We need a duct round the 76 mm propeller of a flooded thruster; it also holds the motor and bolts the unit to the frame. Positions run along the shaft from the duct's middle, positive toward the motor's nose. The blades sweep from 0 to 15 mm. The motor's four arms end in feet 8 mm wide that reach a radius of 48 mm and rest at 17 mm, held by 2.9 mm thread-forming screws on an 88.6 mm circle, at 45 degrees to the mounting side. From the tail, a polycarbonate guard ring 88 mm across and 10.5 mm long is cemented in, its front at -12.5 mm and 82.4 mm inside. The frame is a 12 mm plate parallel to the shaft, with four M3 clearance holes on a 19 mm circle centred on the datum, two in line with the shaft and two across it. Thrust is about 50 N either way. The bay is 110 mm wide. Seawater to 300 m; 640 a year.

The guard is polycarbonate and has to be cemented, so the duct is polycarbonate too. Moulding is tempting at 640 a year, but the wall is about 9 mm thick behind the mounting face and would sink and void. I turn it from tube and mill the rest.

The throat is 78 mm, which leaves the blades 1 mm up to about 8 mm along the shaft. From there it flares toward the nose, and the gap grows to 2.8 mm at the blades' front edge. The outside is 100 mm, inside the bay. A flat 48 mm from the axis cuts 2 mm into that and is 28 mm wide at most, enough for the four M3 inserts. These are 6 mm long in 4 mm holes, because screws straight into the plastic would wear with every change of thruster.

Four milled seats, 8.2 mm wide, take the motor's feet, so they carry torque as well as the screws. The tail is bored to 88.1 mm, 10.5 mm deep, for the guard's ring and its cement.

CAD program (CadQuery, mm):

```python
"""Nozzle."""

import cadquery as cq

NOZZLE_R, NOZZLE_HALF, THROAT_R, MOUNT_FLAT, MOUNT_CIRCLE = 50, 23, 39, 48, 19
BASE_Z = 17
FOOT_W = 8
FOOT_R = 44.3
FOOT_END = 48
TAIL_Z = -12.5
TAIL_RING_R = 44
FOOT_PLAY = 0.2
INSERT_D = 4
PILOT_D = 2.4


def outline(corners):
    """A sketch from corners (x, y) or (x, y, radius)."""
    sketch = cq.Sketch().polygon([c[:2] for c in corners + corners[:1]])
    for x, y, r in (c for c in corners if len(c) > 2):
        sketch = sketch.reset().vertices(cq.selectors.NearestToPointSelector((x, y, 0))).fillet(r)
    return sketch.reset()


def turned(profile):
    """Revolves a profile of (radius, z) corners about z."""
    return cq.Workplane("XZ").placeSketch(outline(profile)).revolve(360, (0, 0, 0), (0, 1, 0))


half, r = NOZZLE_HALF, NOZZLE_R
nozzle = turned([(THROAT_R, 12, 16), (46.5, half + 1.5, 2.5), (r, half - 3, 5), (r, -8, 60), (TAIL_RING_R + 2.5, -half), (TAIL_RING_R + 0.05, -half),
                 (TAIL_RING_R + 0.05, TAIL_Z), (41.2, TAIL_Z), (THROAT_R, -2, 40)])
nozzle = nozzle.cut(cq.Workplane(origin=(MOUNT_FLAT, 0, 0)).box(10, 60, 60, centered=(False, True, True)))

base = cq.Workplane("XY", origin=(0, 0, BASE_Z))
seats = (  # seats for the motor's feet
    base.polarArray(FOOT_END + FOOT_PLAY - 10, 45, 360, 4)
    .rect(20, FOOT_W + FOOT_PLAY)
    .extrude(10)
    .edges("|Z")
    .fillet(3)
)
pilots = base.polarArray(FOOT_R, 45, 360, 4).circle(PILOT_D / 2).extrude(-9)  # for thread-forming screws
inserts = (
    cq.Workplane("YZ", origin=(MOUNT_FLAT, 0, 0))
    .polarArray(MOUNT_CIRCLE / 2, 0, 360, 4)
    .circle(INSERT_D / 2)
    .extrude(-12)
)

result = nozzle.cut(seats).cut(pilots).cut(inserts)
```
